Belts and gears of a scrubbing deck run in a plastic case that is sprayed with dirty water and detergent. This piece seals the case against its flat steel cover.
- Rim of the case: 116 mm wide and 120 mm high outside, corner radii 14 at the bottom and 26 at the top, wall 2.2 mm.
- The cover seats on screw posts and stands 2 mm off the rim.
- Four round posts, 6 mm across, stand outside the rim with their centres 3.6 mm from its edge. Two posts of 7 mm stand inside, the nearer one with its centre 9 mm below the top edge.
- The cover comes off for belt changes, and the seal should come away with it.
- Only six small screws in plastic press the cover on, so the seal must close under little force.
- Needed: 4,000 a year.

The gap is fixed at 2 mm by the posts, so the seal has to fill it without holding the cover up. Soft closed-cell foam, 3 mm thick, is squeezed by a third. A solid rubber ring would load the plastic threads far more for the same squeeze.

It is a closed ring cut from sheet with a die, in one piece, so there is no joint to leak. The band is 4.1 mm wide on a rim of 2.2 mm, so a ring that is stuck on 1 mm out of place still covers at least 0.8 mm of the rim.

The posts limit its width. It runs from 0.4 mm to 4.5 mm inside the rim's outer edge: that clears all posts by 1 mm and still covers 1.8 mm of the rim. A band of 5.4 mm, from 0.4 mm beyond the rim to 5 mm inside its outer edge, would cover the whole rim, but miss the nearer inner post by 0.5 mm and the outer posts by only 0.2 mm. That is less than die-cutting and sticking by hand can hold in soft foam; a ring that is further out gets caught between post and cover, and holds the cover up. The cover's side is sticky, so the ring stays on the cover when that is taken off.

The part in CadQuery (millimetres):

```python
"""Case gasket. Closed-cell foam, sticky on the cover's side.

x counts forward from the machine's drive axle and y up from the floor; z = 0 is the face on the rim, and z = 3 the sticky one.
"""

import cadquery as cq

CASE_EDGE = [(257, 12, 14), (141, 12, 14), (141, 132, 26), (257, 132, 26)]
CASE_FOAM = 3


def slab(z0, z1, grow=0):
    """An extrusion of the case's edge from z0 to z1, moved outward by grow."""
    (right, bottom, bottom_radius), _, (left, top, top_radius), _ = CASE_EDGE
    return (
        cq.Workplane("XY", origin=((left + right) / 2, (bottom + top) / 2, z0))
        .rect(right - left + 2 * grow, top - bottom + 2 * grow)
        .extrude(z1 - z0)
        .edges("|Z and <Y")
        .fillet(bottom_radius + grow)
        .edges("|Z and >Y")
        .fillet(top_radius + grow)
    )


# both edges of the band stay 1 clear of the cover's screw posts
result = slab(0, CASE_FOAM, grow=-0.4).cut(slab(-1, CASE_FOAM + 1, grow=-4.5))
```
